Two sprung brushes take 350 A from a turning brass shaft, and this piece guides them and gathers their current. It hangs from the flat underside of an insulating block, 40 mm wide, whose middle is 52 mm behind the shaft's axis. The shaft's track is 38 mm in diameter and runs from 9 to 97 mm below that underside. Each bought brush is 25 mm wide and 32 high with 7 mm corner radii, about 31 mm long, with a 30 mm spring behind it and a pigtail that ends in an M8 lug. One 70 mm² cable with an M10 lug leads the current away to the side. The assembly tilts 90 degrees each way, and brushes are changed from behind. A year's run is 150.

As guide and conductor in one, it is best a solid block: brass C360, sawn from 60 mm square bar and milled to 56 mm square and 115 mm long.

Two ways run right through, 38 and 76 mm below the top, so both brushes stay on the track. They have 0.2 mm play. Their 7 mm corners suit a 14 mm cutter, and milling from both sides halves its reach to 28 mm.

The front face ends 5 mm short of the track. The 56 mm depth guides a new brush over 26 mm and houses its whole spring.

Two M8 threads in the rear face, above and below the ways, hold a cap against the springs and clamp the pigtails' lugs. An M10 thread low in one side takes the cable. Two M6 threads in the top hang the block; 22 mm of brass over the upper way gives them room.

The part in CadQuery (millimetres):

```python
"""Brush holder. Origin in the middle of its top; y points up, z back, away from the shaft."""

import math
import cadquery as cq

PITCH = {3: 0.5, 4: 0.7, 5: 0.8, 6: 1, 8: 1.25, 10: 1.5, 12: 1.75}
CORE = {3: 2.5, 4: 3.3, 5: 4.2, 6: 5, 8: 6.8, 10: 8.5, 12: 10.2}
CHIP_ROOM = 2.5  # pitches of core hole under a blind thread


def thread_depth(m, length, grip):
    """A blind thread runs two pitches past the screw's tip."""
    return math.ceil(length - grip + 2 * PITCH[m])


HOLDER_W = 56
HOLDER_H = 115
BRUSH_W, BRUSH_H, BRUSH_R, BRUSH_PLAY, BRUSH_DROPS = 25, 32, 7, 0.2, (38, 76)
CAP_T = 4
CAP_M, CAP_LENGTH, CAP_SPOTS = 8, 20, [(0, -12), (0, -103)]  # each also clamps a brush's lug
INSULATOR_T = 20
INSULATOR_SINK = 10
HOLDER_M, HOLDER_LENGTH, HOLDER_SPOTS = 6, 20, [(-17, 0), (17, 0)]
SMALL_WASHER_T = 1.6  # ISO 7089 M6
EARTH_LUG_PALM, BRUSH_LUG_PALM = 4.5, 3.5  # 70 and 35 mm2
LUG_M, LUG_LENGTH, LUG_SPOTS, LUG_DROP = 10, 20, [(0, 0)], 103
BRUSH_SPOTS = [(0, -drop) for drop in BRUSH_DROPS]


def holes(plane, spots, diameter, depth):
    """Holes down into the face on which the plane lies."""
    return cq.Workplane(plane).pushPoints(spots).circle(diameter / 2).extrude(-depth)


def core_depth(m, depth):
    return depth + math.ceil(CHIP_ROOM * PITCH[m])


def tapped(plane, spots, m, depth):
    return holes(plane, spots, m, depth).union(holes(plane, spots, CORE[m], core_depth(m, depth)))


HOLDER_BACK = cq.Plane(origin=(0, 0, HOLDER_W / 2), xDir=(1, 0, 0), normal=(0, 0, 1))
HOLDER_TOP = cq.Plane(origin=(0, 0, 0), xDir=(1, 0, 0), normal=(0, 1, 0))
HOLDER_SIDE = cq.Plane(origin=(-HOLDER_W / 2, -LUG_DROP, 0), xDir=(0, 0, 1), normal=(-1, 0, 0))
HOLDER_THREAD = thread_depth(HOLDER_M, HOLDER_LENGTH, INSULATOR_T - INSULATOR_SINK + SMALL_WASHER_T)
CAP_THREAD = thread_depth(CAP_M, CAP_LENGTH, CAP_T + BRUSH_LUG_PALM)
LUG_THREAD = thread_depth(LUG_M, LUG_LENGTH, EARTH_LUG_PALM)

brush_ways = (
    cq.Workplane("XY")
    .pushPoints(BRUSH_SPOTS)
    .rect(BRUSH_W + BRUSH_PLAY, BRUSH_H + BRUSH_PLAY)
    .extrude(HOLDER_W, both=True)
    .edges("|Z")
    .fillet(BRUSH_R)
)

holder = (
    cq.Workplane("XY")
    .box(HOLDER_W, HOLDER_H, HOLDER_W)
    .translate((0, -HOLDER_H / 2, 0))
    .cut(brush_ways)
    .cut(tapped(HOLDER_BACK, CAP_SPOTS, CAP_M, CAP_THREAD))
    .cut(tapped(HOLDER_TOP, HOLDER_SPOTS, HOLDER_M, HOLDER_THREAD))
    .cut(tapped(HOLDER_SIDE, LUG_SPOTS, LUG_M, LUG_THREAD))
)

result = holder
```
